When it is switched on, a laboratory robot arm must know its shoulder angle to within one motor turn, which is 2.25° at the joint. Design the scale that tells it.

Datum is the shoulder axis. The scale sits on the tower's face, round a boss of R39 that is 1.5 high and has a flat 38 from the axis. The tower's top is R50. The upper arm turns past at 2 mm from that face, ±110°, and carries a reflective optical reader centred on R43. The reader sees 8.8 mm along the scale and tells bright from dark. Nothing touches the scale in use. Dust and a trace of grease are possible. We build 300 arms a year, one scale in each.

The reader sees only a short arc, so that arc must be unique. I use a single track of marks in which no nine neighbours occur twice. At R43, marks of 0.9 mm give 2π × 43/0.9 = 300 a turn, or 1.2° each, finer than the 2.25° asked. Nine marks take 8.1 mm and fit the reader's 8.8.

The ring is 0.8 mm bright stainless 304, held to the tower's face by transfer adhesive 0.05 thick, which leaves 1.15 to the moving arm. The dark marks are engraved 0.3 deep, from R41 to R45, so wiping can't remove them. One laser engraves and cuts in one clamping, which keeps the track concentric with the opening.

The opening is 0.1 larger than the boss all round and repeats its flat, so the ring goes on one way round only. The play still lets it turn by up to acos(38/39) − acos(38.2/39) = 1.4° either way before it is stuck down. That is more than half a motor turn, so each arm's zero must be set and stored once after gluing. Its outside is Ø94, inside the tower's edge.

The part in CadQuery (millimetres):

```python
"""Shoulder code ring. A single-track absolute scale of dark marks, engraved in bright steel. It tells which turn the motor is in; the motor's index then gives the exact zero. The ring lies on the tower's face at z = 0, and its z runs toward the arm, opposite to that of Joint."""

import math
import cadquery as cq

SHOULDER_R = 50
EDGE_R = 3
PILOT_FLAT = 1
CODE_PLAY = 0.2
CODE_T, CODE_W, CODE_TRACK, CODE_MARK, CODE_DEPTH, CODE_BITS = 0.8, 8, 4, 0.9, 0.3, 9


class Joint:
    """One size of pitch joint. z runs from the closed face of the link that carries it into that link."""

    def __init__(self, end_r):
        self.end_r = end_r

    code_r = property(lambda j: j.end_r - EDGE_R - CODE_W / 2)
    pilot_r = property(lambda j: j.code_r - CODE_W / 2)


SHOULDER = Joint(SHOULDER_R)


def pilot_outline(j, grown=0):
    r = j.pilot_r + grown
    return cq.Sketch().circle(r).push([(0, -r)]).rect(2 * r, 2 * PILOT_FLAT, mode="s").reset()


def code_of(count):
    """A ring of marks from a shift register, in which no nine neighbours occur twice. It starts with a dark mark and ends with a bright one."""
    bits = [0] * (CODE_BITS - 1) + [1]
    while len(bits) < 2 ** (CODE_BITS + 1):
        bits.append(bits[-CODE_BITS] ^ bits[-5])
    start = next(n for n in range(2**CODE_BITS) if bits[n:n + CODE_BITS - 1] == bits[n + count:n + count + CODE_BITS - 1])
    ring = bits[start:start + count]
    edge = next(n for n in range(count) if ring[n] > ring[n - 1])
    return ring[edge:] + ring[:edge]


def code_marks(j):
    """The angles between which each run of dark marks lies."""
    code = code_of(round(2 * math.pi * j.code_r / CODE_MARK))
    step = 2 * math.pi / len(code)
    return [(n * step, code.index(0, n) * step) for n, mark in enumerate(code) if mark > code[n - 1]]


def code_ring_blank(j):
    pilot = cq.Workplane().placeSketch(pilot_outline(j, grown=CODE_PLAY / 2)).extrude(CODE_T)
    return cq.Workplane().circle(j.code_r + CODE_W / 2).extrude(CODE_T).cut(pilot)


j = SHOULDER

inner, outer = j.code_r - CODE_TRACK / 2, j.code_r + CODE_TRACK / 2
at = lambda r, a: (r * math.cos(a), r * math.sin(a))
marks = cq.Workplane("XY", origin=(0, 0, CODE_T))
for a, b in code_marks(j):
    marks = marks.polyline([at(inner, a), at(outer, a), at(outer, b), at(inner, b)]).close()

result = code_ring_blank(j).cut(marks.extrude(-CODE_DEPTH))
```
